- The job: drive the output wheel of a servo, three turns to one.
- Output wheel: 33 teeth, module 0.5, 20° pressure angle, shift −0.025, 11.2 mm away, 4.5 mm wide.
- Runs on a fixed, hardened pin, 1.5 mm in diameter, greased.
- A wheel 1.6 mm thick, with a 14.3 mm tip diameter, must turn with it at its upper end and brings in 1.7 N m.
- Axial room on the pin: 5.45 mm, between a gear below and a boss above. The output wheel's top lies 2.0 mm below that boss.
- Loads at stall: about 560 N from the output wheel and 250 N from the upper wheel, both the same way across the pin. They reverse.
- About 300 rpm at full speed.
- 4,000 a year.

Three to one against 33 teeth means 11 teeth. So few would be undercut below a shift of 0.36; I use 0.45, which also sets the 11.2 mm centre distance. The tips are turned to 6.86 mm.

The teeth carry the highest force in the train, so the pinion is hobbed from 16MnCr5 and hardened. Between the 1.53 mm bore and the tooth roots, 4.7 mm across, 1.58 mm of steel remains.

The piece is 5.3 mm long and uses the pin over that whole length: 810 / (1.5 × 5.3) = 102 MPa of bearing pressure at stall.

For the wheel, the teeth simply run on to the upper end and are turned down to 6.2 mm over 1.6 mm. That makes a toothed stub, which carries 1.7 N m on its flanks and needs no key. The stub stays soft, so that it can be pressed into a hard wheel. A 0.2 mm bevel starts it. The full teeth below are 3.7 mm long.

The model, in CadQuery:

```python
"""Third pinion, drawn upside down: z = 0 is its upper end, where the wheel sits.

The two heights named _Z are from the floor under the servo; only their difference, the pinion's length, is used.
"""

import math
import cadquery as cq

PRESSURE_ANGLE, BACKLASH = 20, 0.015
# module, teeth, shift, tip: the pinions are shifted clear of undercut, and their tips turned down to a land of 0.4 module
THIRD_PINION = (0.5, 11, 0.45, 6.86)
PINION_BORE = 1.53
STUB_LEAD_IN = 0.2
THIRD_PINION_Z, THIRD_STUB_D = 28.1, 6.2
THIRD_WHEEL_T = 1.6
GEAR_TOP_Z = 33.4


def polar(r, degrees):
    return r * math.cos(math.radians(degrees)), r * math.sin(math.radians(degrees))


def root_d(gear):
    module, teeth, shift, _ = gear
    return module * (teeth - 2.5 + 2 * shift)


def teeth_outline(gear):
    """Involute teeth with round roots, the first on +X."""
    module, teeth, shift, tip_d = gear
    alpha = math.radians(PRESSURE_ANGLE)
    base = module * teeth / 2 * math.cos(alpha)
    root, tip = root_d(gear) / 2, tip_d / 2
    foot = root + 0.25 * module
    thickness = module * (math.pi / 2 + 2 * shift * math.tan(alpha)) - BACKLASH

    def flank(r, middle, side):
        roll = math.acos(min(base / r, 1))
        half = thickness / (module * teeth) + math.tan(alpha) - alpha - math.tan(roll) + roll
        return polar(r, middle + side * math.degrees(half))

    pitch = 360 / teeth
    outline = cq.Workplane("XY").moveTo(*flank(foot, 0, -1))
    for middle in (k * pitch for k in range(teeth)):
        outline = (
            outline
            .threePointArc(flank((foot + tip) / 2, middle, -1), flank(tip, middle, -1))
            .threePointArc(polar(tip, middle), flank(tip, middle, 1))
            .threePointArc(flank((foot + tip) / 2, middle, 1), flank(foot, middle, 1))
            .threePointArc(polar(root, middle + pitch / 2), flank(foot, middle + pitch, -1))
        )
    return outline.close()


def pinion_with_stub(gear, stub_d, stub_l, length):
    """A pinion whose teeth are turned down at the end z = 0, where its wheel is pressed on."""
    r, tip_d = stub_d / 2, gear[3]
    turned_off = (
        cq.Workplane("XZ")
        .polyline([(r - STUB_LEAD_IN, 0), (tip_d, 0), (tip_d, stub_l), (r, stub_l), (r, STUB_LEAD_IN)])
        .close()
        .revolve(360, (0, 0), (0, 1))
    )
    return (
        teeth_outline(gear)
        .extrude(length)
        .cut(turned_off)
        .faces(">Z")
        .workplane(origin=(0, 0, length))
        .hole(PINION_BORE)
    )


THIRD_STUB = (THIRD_PINION, THIRD_STUB_D, THIRD_WHEEL_T, GEAR_TOP_Z - THIRD_PINION_Z)

result = pinion_with_stub(*THIRD_STUB)
```
